Behind the grinding wheel of a gear grinder, a lip seal guards the spindle bearings. Grinding oil at 90 l/min splashes around it and no sealing air is available. Needed is a guard on the spindle that keeps this oil from the seal.

- The spindle is level and runs at up to 1,650 rpm.
- Distances count from the front of the bearing cap's flange, toward the wheel.
- The cap carries a fixed ring, 125 to 141 mm in diameter, which stands out 8.5 mm.
- The spindle's collar, 95 mm in diameter, ends at 11 mm. Beyond it the spindle is 75 mm thick.
- The wheel's hub, 270 mm across, begins at 15 mm and is taken off with each wheel; the guard stays.
- Screw heads on the cap limit the diameter to 160 mm.
- 60 pieces a year.

Only 15 mm lie between cap and wheel hub, so the guard is a flat ring, 149 mm across and 12 mm thick, with a groove in its rear face that swallows the fixed ring. The groove runs from 124 to 142 mm and is 8 mm deep. This leaves 0.5 mm inside, outside and at the bottom, and oil has to pass round three sides of the fixed ring before it reaches the seal. At 1,650 rpm the rim moves at π × 0.149 × 1,650 / 60 = 13 m/s and throws off what lands on it.

The bore is 94.91 mm over a length of 10, and is shrunk onto the 95 mm collar. Warmed by 150 K it grows 0.16 mm, more than the 0.09 of grip. A 2 mm lip with an 85 mm hole stops against the collar's end, which fixes the labyrinth's gaps. The front stays 2 mm clear of the hub, so wheels can be changed without touching it.

I turn it from C45 hollow bar in two chuckings, the groove with a face-grooving tool.

The model, in build123d:

```python
"""Wheel flinger. z runs toward the wheel from the bearing housing's face, which lies 10 mm behind the front of the cap's flange."""

from types import SimpleNamespace as Sizes
from build123d import *

NOSE_CAP = Sizes(d=190, t=10, spigot=10, circle=170, collar=95, shoulder=112, gap=0.4)  # the gap under its flange lets it clamp rings of any width in tolerance
LABYRINTH = Sizes(hub=124, skirt=(142, 149), depth=8, gap=0.5, lip=2, grip=0.09, drain=3)  # a flinger turns over a dam on the cap
WHEEL_SLIDE_NOTCH = (520, -55)
GRINDING_WHEEL = Sizes(d=400, width=100, bore=203.2, depth=10, rpm=1650, worn=320, blotter=(276, 0.5))  # 35 m/s
WHEEL_FLANGE = Sizes(d=270, back=20, ring=30, ring_bore=130, recess=120, circle=180, relief=(244, 1.5), puller=92, spanner=(10, 15))  # its screws are tightened to 20 N m
WHEEL_NOSE = Sizes(d=75, taper=0.2, length=88, pilot=8)  # taper 1 in 5; a nut tightened to 240 N m draws the hub on with 40 kN
WHEEL_HEAD = Sizes(d=190, z=(-525, -95), flange=236, foot_x=(-135, -WHEEL_SLIDE_NOTCH[1]), foot_z=(-440, -175), foot_t=25, pedestal=-85, niche=(40, 85, 75), rear_bearings=-280, room=(-505, -345), end=38)
SKIRT_EDGE = NOSE_CAP.t + 1  # of a flinger, from the housing's face
LABYRINTH_ROOF = SKIRT_EDGE + LABYRINTH.depth
WHEEL_FACE = GRINDING_WHEEL.width / 2
HUB_BACK = -WHEEL_FACE - WHEEL_FLANGE.back
ADD = Mode.ADD
CUT = Mode.SUBTRACT


def turned(outline, mode=ADD, lead=0):
    """Revolves an outline of (diameter, z) about z; lead is the chamfer of its outer corners."""
    points = [Vector(d / 2, z) for d, z in outline]
    around = list(zip([points[-1], *points], points, [*points[1:], points[0]]))
    sense = sum(a.cross(b).Z for a, b, c in around)
    outer = [b for a, b, c in around if b.X and (b - a).cross(c - b).Z * sense > 0 and min((b - a).length, (c - b).length) > 2 * lead]
    with BuildSketch(Plane.XZ) as sketch:
        Polygon(*points, align=None)
        if lead:
            chamfer([sketch.vertices().sort_by_distance(corner)[0] for corner in outer], lead)
    revolve(sketch.sketch, Axis.Z, mode=mode)


def stepped(start, *steps, hole=0, mode=ADD, lead=0):
    """A shaft along z from start; each step is (diameter, z where it ends)."""
    outline = [(hole, start)]
    for d, end in steps:
        outline += [(d, outline[-1][1]), (d, end)]
    turned([*outline, (hole, outline[-1][1])], mode, lead)


def mouth(d, z, way, lead=1):
    """The chamfer of a bore about z that goes in along way."""
    turned([(0, z), (d + 2 * lead, z), (d - 2 * lead, z + 2 * way * lead), (0, z + 2 * way * lead)], CUT)


(inside, outside), seat = LABYRINTH.skirt, HUB_BACK - 4 - WHEEL_HEAD.z[1]
with BuildPart() as flinger:
    stepped(SKIRT_EDGE, (outside, seat + LABYRINTH.lip), lead=0.5)
    stepped(SKIRT_EDGE, (NOSE_CAP.collar - LABYRINTH.grip, seat), (WHEEL_NOSE.d + 10, seat + LABYRINTH.lip), mode=CUT)
    mouth(NOSE_CAP.collar - LABYRINTH.grip, SKIRT_EDGE, 1, 0.5)
    stepped(SKIRT_EDGE, (inside, LABYRINTH_ROOF), hole=LABYRINTH.hub, mode=CUT)

result = flinger.part
```
